Two identical pieces place the 35 mm long stator of a small mains motor between its steel front plate and the bottom of its steel can, which are 39.8 mm apart. The can's bore is 58 mm, with a 2 mm radius in its bottom corner. At the rear the piece must also seat a wave washer of 42 mm bore, 51 mm outside diameter and 0.5 mm thickness, which works at a height of 1.3 mm and keeps the stator tight. At the front, three M3 screw tips stand 1.3 mm out of the plate, 22 mm from the motor's axis and 120° apart, and must not touch the stator. A rotor bush's flange, 14 mm across, stands in the middle at both ends. The winding beside it reaches an estimated 115 °C at work and more in a jam. Production takes 120,000 a year.

Both ends can share one moulding if it carries the features of each. It is a flat ring 2.1 mm thick, of flame-retardant glass-filled nylon because it lies against a mains winding's stack and gets hot.

Two rings and the stator take 39.2 of the 39.8 mm. The 0.6 mm left is too low for the wave washer, so one face has a recess 0.7 mm deep, which gives the washer its 1.3 mm. The recess is 51.8 mm across and keeps the washer centred.

Three 4.5 mm holes let the M3 screw tips in at the front. The tips end 0.8 mm short of the stator.

The outside is 57.5 mm, an easy fit in the can. At the rear a square edge would strike the can's corner radius before the ring was home, so that edge has a 1.5 mm chamfer. The 32 mm bore leaves the bush's flange well clear.

CAD program (FreeCAD, mm):

```python
"""Spacer. The motor's screws enter its holes, the wave washer lies in its recess, and the chamfer clears the can's corner."""

from math import cos, radians, sin
import FreeCAD as App
import Part
from FreeCAD import Vector


def polar(r, angle, centre=(0, 0)):
    return centre[0] + r * cos(radians(angle)), centre[1] + r * sin(radians(angle))


CAN_D = 60
CAN_T = 1
CAN_BORE = CAN_D - 2 * CAN_T
KEY_R = 22
PLATE_HOLES = [polar(KEY_R, a) for a in (30, 150, 270)]
SPACER_D, SPACER_BORE, SPACER_T, SPACER_EDGE, SCREW_ROOM = CAN_BORE - 0.5, 32, 2.1, 1.5, 4.5
WAVE = (42, 51, 0.5)
WAVE_SEAT = 0.7


def ring(bore, d, high):
    return Part.makeCylinder(d / 2, high).cut(Part.makeCylinder(bore / 2, high + 2, Vector(0, 0, -1)))


spacer = ring(SPACER_BORE, SPACER_D, SPACER_T)
top_edges = [e for e in spacer.Edges if e.CenterOfMass.z > SPACER_T - 0.01]
spacer = spacer.makeChamfer(SPACER_EDGE, [max(top_edges, key=lambda e: e.Length)])
recess = Part.makeCylinder(WAVE[1] / 2 + 0.4, WAVE_SEAT + 1, Vector(0, 0, SPACER_T - WAVE_SEAT))
holes = [Part.makeCylinder(SCREW_ROOM / 2, SPACER_T + 2, Vector(x, -y, -1)) for x, y in PLATE_HOLES]
spacer = spacer.cut(recess).cut(holes)

result = spacer
Part.show(result)
```
